On top of the robot's mast sits a plate with a screw bearing, a limit switch and a cable loop, and all of it wants a cover. Datum: the screw's axis and the plate's upper face; y points to the rear.

The plate is 50 wide, from y −23.5 to 34.5, with its two front corners cut by 15. The cover must not overhang it. Two ribs on the plate, 8 high, have outer faces at x ±20.6 and run from y 0 to 32; they can locate the cover. A lug with its rear face at y 32.4 has M3 threads facing the rear at x ±6.5, 4.5 up. The cable loop reaches 22.2 up. A hand may press on top with 30 N. It is the robot's highest point, so no sharp corners, please. 50 a year, indoors.

A plain hood does it, open below. I print it in PETG, standing on its top: walls rise from a flat plate, nothing needs support, and the visible top is smooth from the bed.

It is 45 mm wide and runs from y −22.5 to 34, inside the plate's outline. The nose is rounded almost to a half circle, which follows the plate's cut corners. The round nose alone would still leave sharp corners, though: the two upright ones at the rear and the rim of the top would be square. So the rear corners have a radius of 2 mm and the rim a 45° chamfer of 1 mm all round, which prints without support. With 24 mm of height and a 1.6 mm top there are 22.4 mm inside, just enough for the cable loop.

Walls are 1.6 mm too. The sides slip over the plate's ribs with 0.3 mm of play, and the rear wall lies on the lug, where two 3.4 mm holes take the screws. Pressed with 30 N, the top sees about 16 MPa as a strip 45 mm wide over its 42 mm span.

The part in OpenSCAD (millimetres):

```openscad
// Cap.

$fn = 192;

CAP_W = 45;
CAP_H = 24;
CAP_REAR = 34;
CAP_R = 20.5;
CAP_REAR_R = 2;
CAP_RIM = 1; // chamfer round the top
CAP_WALL = 1.6;
CAP_SCREWS = [for (s = [1, -1]) [s * 6.5, 4.5]];
CLEAR = 3.4; // clearance hole for an M3 screw
eps = 0.01;

half = CAP_W / 2;

// Half an octagon in front, square at the rear, all corners rounded.
module outline(inset = 0) {
    c = half - CAP_R;
    t = c * tan(22.5);
    hull()
        for (s = [1, -1]) {
            for (p = [[s * c, -t], [s * t, -c]])
                translate(p) circle(CAP_R - inset);
            translate([s * (half - CAP_REAR_R), CAP_REAR - CAP_REAR_R])
                circle(CAP_REAR_R - inset);
        }
}

// Holes through the rear wall.
module bores(points, d, depth) {
    for (p = points)
        translate([p[0], CAP_REAR - depth - eps, p[1]])
            rotate([-90, 0, 0])
                cylinder(d = d, h = depth + 2 * eps);
}

difference() {
    hull() {
        linear_extrude(CAP_H - CAP_RIM) outline();
        linear_extrude(CAP_H) outline(CAP_RIM);
    }
    translate([0, 0, -eps])
        linear_extrude(CAP_H - CAP_WALL + eps) outline(CAP_WALL);
    bores(CAP_SCREWS, CLEAR, CAP_WALL);
}
```
